The cover closes a gear train on the side of a robot's hand and keeps its grease in. It also has to keep a bearing in place.

Coordinates in mm on the hand's machined face, origin on the bearing's axis. The face runs from x = −155 to 62 and y = ±62, with the two corners at the bearing's end cut off by 28. Eight M5 threads: (−140, ±53), (−85, ±53), (−32, ±53), (43, ±38). Three gears stand 17 above the face, on shafts that end up to 21 above it. The gears are 52 across at x = 0 and −120, 76 across at x = −60. The bearing, 100 across, is flush with the face at the origin. The cover must hold its outer ring, which is 94 inside, and keep off the inner ring, 86 outside.

A 0.5 gasket lies between. IP67, with washing and knocks. Grease is changed through two M10 × 1 plugs. 800 per year.

The mouth of the gear room has to do two jobs. Round the bearing I give it a radius of 45 mm, between the inner ring's 43 and the outer ring's 47. The rim then holds the outer ring and leaves the inner one free. From there the room follows the gears with about 3 to 5 mm of air, which keeps the grease volume small.

The cover is 30.5 mm high with a 7 mm roof, so the room is 23.5 mm deep and clears the shaft ends by 3 mm. The thinnest part of the rim, at the far end, is a little over 5 mm.

I cast it in sand from A356 and age it to T6. Milling it from a block would turn the whole room into chips. The uneven rim is the casting's weak spot: the two corners at the far end are over 30 mm thick beside a 7 mm roof, and can shrink into pores under the gasket. The foundry must feed or chill them. Only the joint face and holes are machined. The screw heads are sunk 6 mm, out of reach of knocks. Both grease plugs enter through one long side, near the two ends, so new grease pushes the old along the train.

The part in CadQuery (millimetres):

```python
"""Side cover. x and y are the hand's; z = 0 is the cover's joint face, a gasket's 0.5 off the hand's face, and +z points away from the hand."""

from math import acos, atan2, cos, hypot, pi, radians, sin, tan
import cadquery as cq

STOCK, DRAFT = 3, 1  # machining stock and draft of castings
PLUG_D, PLUG_PITCH, PLUG_LENGTH = 10, 1, 8  # M10x1, DIN 906

# Gear case
FACE, COVER, WALL, ROOM, GASKET = -84, -115, 7, 45, 0.5
PORTS = (-112, 4)
OUTLINE = [(-155, -62, 10), (34, -62, 8), (62, -34, 8), (62, 34, 8), (34, 62, 8), (-155, 62, 10)]
SCREWS = [(x, s * z) for x, z in ((-140, 53), (-85, 53), (-32, 53), (43, 38)) for s in (-1, 1)]

MODULE, GEAR, IDLER = 2, 24, 36
CROSS = MODULE * (GEAR + IDLER)  # between the two cross shafts
SIDE_COVER_DEPTH = FACE - GASKET - COVER


def arcs(corners):
    """A polygon's corners (u, v, radius), anticlockwise, as the circles (u, v, radius) that round them."""
    points, circles = [cq.Vector(u, v) for u, v, _ in corners], []
    for k, (_, _, r) in enumerate(corners):
        back = (points[k - 1] - points[k]).normalized()
        on = (points[(k + 1) % len(points)] - points[k]).normalized()
        centre = points[k] + (back + on).normalized() * (r / sin(back.getAngle(on) / 2))
        circles.append((centre.x, centre.y, r))
    return circles


def outline(circles, z, inset=0):
    """The wire of a taut line laid anticlockwise round circles (u, v, radius), at a height z."""
    circles = [(u, v, r - inset) for u, v, r in circles]
    normals = []
    for (ua, va, ra), (ub, vb, rb) in zip(circles, circles[1:] + circles[:1]):
        normals.append(atan2(vb - va, ub - ua) - acos((ra - rb) / hypot(ub - ua, vb - va)))

    def point(k, angle):
        u, v, r = circles[k % len(circles)]
        return (u + r * cos(angle), v + r * sin(angle))

    line = cq.Workplane("XY", origin=(0, 0, z)).moveTo(*point(0, normals[-1]))
    for k in range(len(circles)):
        start, end = normals[k - 1], normals[k]
        turn = (end - start) % (2 * pi)
        line = line.threePointArc(point(k, start + turn / 2), point(k, end)).lineTo(*point(k + 1, end))
    return line.close().val()


def prism(circles, low, high, parting):
    """Lofts an outline along z; its sides are drafted away from the parting."""
    wires = [outline(circles, z, abs(z - parting) * tan(radians(DRAFT))) for z in (low, high)]
    return cq.Workplane(obj=cq.Solid.makeLoft(wires, True))


GEAR_ROOM = [(-CROSS, 0, 29), (-CROSS / 2, -1, ROOM - 3), (0, 0, ROOM), (-CROSS / 2, 1, ROOM - 3)]

# The casting, down to its milled joint face
cover = (
    prism(arcs(OUTLINE), 0, SIDE_COVER_DEPTH, SIDE_COVER_DEPTH)
    .faces(">Z")
    .edges()
    .fillet(2)
    .cut(prism(GEAR_ROOM, -STOCK, SIDE_COVER_DEPTH - WALL, -STOCK))
)

# Screw holes
cover = (
    cover.copyWorkplane(cq.Workplane("XY", origin=(0, 0, SIDE_COVER_DEPTH)))
    .pushPoints(SCREWS)
    .cboreHole(5.5, 10, 6)
)

# Grease ports in the cast face, for DIN 906 plugs
cover = (
    cover.copyWorkplane(cq.Workplane("XZ", origin=(0, OUTLINE[0][1], 12)))
    .pushPoints([(x, 0) for x in PORTS])
    .cboreHole(PLUG_D - PLUG_PITCH, PLUG_D, PLUG_LENGTH + 3, 34)
)

result = cover
```
